- Spacer that clamps a quadcopter's arm to its bottom board and carries the deck above.
- Gap from arm to deck: 10 mm.
- From below, an M3 screw reaches 5.4 mm into it; from above, another reaches 3.5 mm.
- Its axis is 3.0 mm from the arm's side edge, and it shouldn't overhang that edge however it is turned.
- Pull from a hard landing: 160 N. The screws are tightened to 0.3 N m.
- A battery lead is tied to one of them with a narrow cable tie, which mustn't slip up or down.
- The whole frame is mass-critical.
- Needed: 24,000 a year, from a shop with lathes.

Round bar suits this part: a 5.5 mm hexagon has corners 3.2 mm from its axis and could overhang the arm. At 4.8 mm across, the collars stay 0.6 mm inside the edge at any angle.

Aluminium 6061-T6 weighs a third of steel. The part is turned, tapped M3 right through and parted off, then faced on the parted end. One through thread is quicker than two blind ones, and the two screw tips still stop 1.1 mm apart.

Between 2 mm collars the body narrows to 4.2 mm, which gives the cable tie a seat. The wall over the thread is then 0.6 mm, and the landing pull causes at most 160/6.8 = 24 MPa there. Chamfers of 0.2 mm take the burr off the end faces, which press on the laminate.

The model, in CadQuery:

```python
"""Short standoff."""

import cadquery as cq

SHORT_L = 10
COLLAR_D = 4.8
SHORT_WAIST_D = 4.2
SHORT_COLLAR = 2
END_CHAMFER = 0.2
SHORT_THREAD = 3


def standoff_profile(length, collar, waist):
    """(radius, z) along a waisted standoff, from its lower face to its upper one."""
    big, small = COLLAR_D / 2, waist / 2
    lower = [(big - END_CHAMFER, 0), (big, END_CHAMFER), (big, collar), (small, collar + big - small)]
    return lower + [(radius, length - z) for radius, z in reversed(lower)]


standoff = (
    cq.Workplane("XZ")
    .polyline([(0, 0), *standoff_profile(SHORT_L, SHORT_COLLAR, SHORT_WAIST_D), (0, SHORT_L)])
    .close()
    .revolve(360, (0, 0), (0, 1))
    .cut(cq.Workplane("XY").circle(SHORT_THREAD / 2).extrude(SHORT_L))
)

result = standoff
```
